- Holds a light foam hull down on the arms of a toy quadcopter. The hull is pressed on from above and must come off again by hand.
- Datum: the arm's axis; x along the arm, z up.
- Arm: a rod 3 mm square.
- Four thin wires run under it, in a band 1.6 mm wide and 1.4 mm high.
- Hull: a pocket 11.2 mm wide, with its ceiling at z = 11.5. Along the arm there is room from x = -5.7 to 4.4. The clip stays in the hull.
- Load: lifting the craft by its hull puts 1 N on a clip at worst, and a hard jerk ten times that.
- The hull must not shift sideways.
- Four per craft, 400,000 a year.

Locating and holding are separate jobs here, so they get separate features. A stiff saddle, 1.5 mm thick, straddles the rod with 0.1 mm of play on each side. Its mouth flares to 6.4 mm to find the arm. At the other end a post stands on the rod's top face.

Between them hangs one springy jaw, 1.6 mm thick and 11.6 mm long down to its barb. The barb catches 0.7 mm under the rod and stays beside the wires. Snapping on strains the jaw by 1.5 x 1.6 x 0.7 / 11.6² = 1.2%, which ABS takes. The barb's back is square, so a pull doesn't slide it off the rod. But the pull acts at the rod's edge, 1.7 mm inside the jaw's middle, and so bends the jaw outward. With ABS at 2200 N/mm² and a section of 4 x 1.6³ / 12 = 1.37 mm⁴, a hard jerk of 10 N opens it by 10 x 1.7 x 11.6² / (2 x 2200 x 1.37) = 0.4 mm. Less the 0.1 mm of play, some 0.2 mm of the barb still holds. That is little, so the first mouldings must be pulled with 10 N. The jaw's tip reaches down to z = -6.5 for a fingernail.

The 8.6 x 11 mm plate on top gives the foam a wide glue face. A window through it lets one mould half form the barb's back, so the injection mould needs no slide.

CAD program (FreeCAD, mm):

```python
"""Hull clip. A plate with a stiff saddle that locates the arm, a post that stands on it, and one jaw that snaps under it. x runs along the arm, from its axis."""

import math
import FreeCAD as App
import Part
from FreeCAD import Vector

DRAFT = 1
WALL = 1.2
ARM = 3
ARM_Z = 36.5
CLIP_L = 8.6
CLIP_W = 11
CLIP_TOP = 48
CLIP_T = 1.5
SADDLE_T, SADDLE_DOWN, CLIP_MOUTH, CLIP_PLAY = 1.5, 4, 6.4, 0.1
JAW_L, JAW_T, JAW_Y, JAW_DOWN, BARB = 4, 1.6, 2.4, 6.5, 0.7


def block(x0, x1, y0, y1, z, height, angle=DRAFT):
    """A drafted block on the rectangle x0 to x1, y0 to y1 at level z, raised by height (lowered, if that is negative), with every wall leaning in."""
    lean = abs(height) * math.tan(math.radians(angle))
    low, high = (0, lean) if height > 0 else (lean, 0)
    # A wedge tapers along y, so it is drawn lying down and then stood up
    wedge = Part.makeWedge(x0 + low, min(z, z + height), -y1 + low, -y1 + high, x0 + high,
                           x1 - low, max(z, z + height), -y0 - low, -y0 - high, x1 - high)
    return wedge.rotated(Vector(0, 0, 0), Vector(1, 0, 0), 90)


def profile(points, x):
    """The face with the corners (y, z) in the plane at x."""
    return Part.Face(Part.makePolygon([Vector(x, y, z) for y, z in points + points[:1]]))


def clip_window():
    """The room over the barb, which the mould reaches through the clip's plate."""
    catch = -ARM / 2 - CLIP_PLAY
    return block(-JAW_L / 2 - CLIP_PLAY, JAW_L / 2 + CLIP_PLAY, 0, JAW_Y, catch, CLIP_TOP - ARM_Z - catch, -DRAFT * 0.55)


top, slot, catch = CLIP_TOP - ARM_Z, ARM / 2 + CLIP_PLAY, -ARM / 2 - CLIP_PLAY
root, end, half, slope = top - CLIP_T, CLIP_L / 2, CLIP_W / 2, DRAFT * 0.55
back = JAW_Y + JAW_T + CLIP_PLAY

saddle = block(end - SADDLE_T, end, -half, half, root, -SADDLE_DOWN - root, slope)
side = [(0, ARM / 2), (slot, ARM / 2), (slot + 0.02, 0), (CLIP_MOUTH / 2, -SADDLE_DOWN), (CLIP_MOUTH / 2 + 0.7, -SADDLE_DOWN), (half, ARM / 2),
        (half, -JAW_DOWN), (0, -JAW_DOWN)]
outline = side + [(-y, z) for y, z in reversed(side[1:-1])]
saddle = saddle.cut(profile(outline, 0).extrude(Vector(end, 0, 0)))

# The barb's back is square, so that a pull doesn't slide it off the rod; a fingernail on the jaw's long tip opens it
jaw = block(-JAW_L / 2, JAW_L / 2, 0, back, root, -JAW_DOWN - root, slope)
barb = [(0, catch), (ARM / 2 - BARB, catch), (ARM / 2 - BARB + 0.01, catch - 0.4), (CLIP_MOUTH / 2, -JAW_DOWN), (0, -JAW_DOWN)]
jaw = jaw.cut(profile(barb, -end).extrude(Vector(2 * end, 0, 0)))

plate = block(-end, end, -half, half, root, CLIP_T, slope)
post = block(-end, WALL - end, -half, half, root, ARM / 2 - root, slope)
window = clip_window()
clip = plate.multiFuse([post, saddle, jaw]).cut(window).removeSplitter()

result = clip
Part.show(result)
```
